Design the pinion that takes the drive from a servo motor into the gear case of a robot's forearm axis. All distances run outward from the motor's mounting face.

The motor's shaft is 32 across and ends at 26. It has an 18 H7 bore, 38 deep, and a 5 mm cross hole at 12. The wheel to be driven has 136 teeth of module 1.5, from 82 to 97, on an axis 114.75 mm away. A ball bearing, 17 × 35 × 10, stands in the case's cover from 102 to 112 and is there to carry the far end.

Peak torque is 36 N·m and reverses at every move; speed is up to 3,000 rpm. The teeth run in oil. Nobody can reach the joint with the motor once the case is closed, so it must not work loose. One per robot, 200 a year.

The centre distance leaves 17 teeth: 1.5 × (136 + 17) / 2 = 114.75 mm. They run from 79 to 99 mm, 2 to 3 mm past the wheel at each end, so small errors along the axis don't cost contact.

A key would wear under constant reversal. The shank is instead ground to 18.04 mm and shrunk 36 mm deep into the motor's bore, the pinion chilled and the shaft warmed. With only 0.015 mm of interference the pressure is 59 MPa, which holds 108 N·m at a friction of 0.1, three times the peak. A 5 mm pin through the reamed cross hole backs it up.

The stem is 21 mm across, just under the tooth roots. A 17 mm journal enters the bearing. Held at both ends, the stem sees about 45 MPa from 3 kN on the teeth.

It is turned from 16MnCr5 and hobbed. Only the teeth are case hardened; shank and journal are ground.

CAD program (FreeCAD, mm):

```python
"""Roll pinion. z = 0 is the motor's mounting face and z points into the motor, so distances outward from that face are negative here."""

import math
import FreeCAD as App
import Part
from FreeCAD import Vector


class Gear:
    def __init__(self, module, teeth, z0, z1, play=0.1):
        self.module = module
        self.teeth = teeth
        self.z0 = z0
        self.z1 = z1
        self.play = play  # off each tooth's thickness: room for what the quench moves, as the flanks stay unground


PRESS = 0.04
TIGHT = 0.014
SHANK_D, SHANK_Z, SHANK_PIN, SHANK_PIN_Z = 18, (-26, 10), (5, 30), -12  # the pinion is chilled, shrunk into the motor's warmed shaft (H7/u6) and pinned
SHANK_PROFILE = [(SHANK_D + PRESS, SHANK_Z[0]), (SHANK_D + PRESS, SHANK_Z[1], 1), (0, SHANK_Z[1])]
CASE_Y = (154, 256)
ROLL_PLAY = 0.12  # with the wheel's teeth thinned as much, the mesh has 0.33 of radial room on its fixed centres
PINION_4 = Gear(1.5, 17, -99, -79, ROLL_PLAY)
STEADY_BEARING = (17, 35, 10)
STEADY_Z = CASE_Y[0] - CASE_Y[1]
PINION_4_PROFILE = [(0, STEADY_Z - STEADY_BEARING[2]), (17 + TIGHT, STEADY_Z - STEADY_BEARING[2], 1), (17 + TIGHT, STEADY_Z), (21, STEADY_Z),
                    (21, SHANK_Z[0]), *SHANK_PROFILE]


def chamfered(profile):
    """The corners (diameter, z) of a turned profile; a third number breaks that corner."""
    out = []
    for k, (d, z, *edge) in enumerate(profile):
        for other in (profile[k - 1], profile[(k + 1) % len(profile)]) if edge else ():
            step = Vector((other[0] - d) / 2, 0, other[1] - z).normalize() * edge[0]
            out.append((d + 2 * step.x, z + step.z))
        if not edge:
            out.append((d, z))
    return out


def round_body(profile):
    points = [Vector(d / 2, 0, z) for d, z in chamfered(profile)]
    face = Part.Face(Part.makePolygon(points + points[:1]))
    return face.revolve(Vector(0, 0, 0), Vector(0, 0, 1), 360)


def toothed(gear):
    """The face of a spur gear, 20 degree involute, with a tooth on +x."""
    pitch_r, angle = gear.module * gear.teeth / 2, math.radians(20)
    base_r, root_r, tip_r = pitch_r * math.cos(angle), pitch_r - 1.25 * gear.module, pitch_r + gear.module

    def flank(radius, tooth, sign):
        roll = math.acos(min(base_r / radius, 1))
        half = (math.pi / 2 - gear.play / gear.module) / gear.teeth + math.tan(angle) - angle - math.tan(roll) + roll
        t = math.tau * tooth / gear.teeth + sign * half
        return Vector(radius * math.cos(t), radius * math.sin(t), gear.z0)

    edges = []
    for tooth in range(gear.teeth):
        root_a, start_a, mid_a, tip_a = [flank(r, tooth, -1) for r in (root_r, base_r, (base_r + tip_r) / 2, tip_r)]
        root_b, start_b, mid_b, tip_b = [flank(r, tooth, 1) for r in (root_r, base_r, (base_r + tip_r) / 2, tip_r)]
        following = flank(root_r, (tooth + 1) % gear.teeth, -1)
        edges += [
            Part.LineSegment(root_a, start_a).toShape(),
            Part.Arc(start_a, mid_a, tip_a).toShape(),
            Part.LineSegment(tip_a, tip_b).toShape(),
            Part.Arc(tip_b, mid_b, start_b).toShape(),
            Part.LineSegment(start_b, root_b).toShape(),
            Part.LineSegment(root_b, following).toShape(),
        ]
    return Part.Face(Part.Wire(edges))


gear = PINION_4
teeth = toothed(gear).extrude(Vector(0, 0, gear.z1 - gear.z0))
pin_hole = Part.makeCylinder(SHANK_PIN[0] / 2, SHANK_D + 1.5, Vector(SHANK_D / 2 + 0.5, 0, SHANK_PIN_Z), Vector(-1, 0, 0))

piece = round_body(PINION_4_PROFILE).fuse(teeth).cut(pin_hole)

result = piece.removeSplitter()
Part.show(result)
```
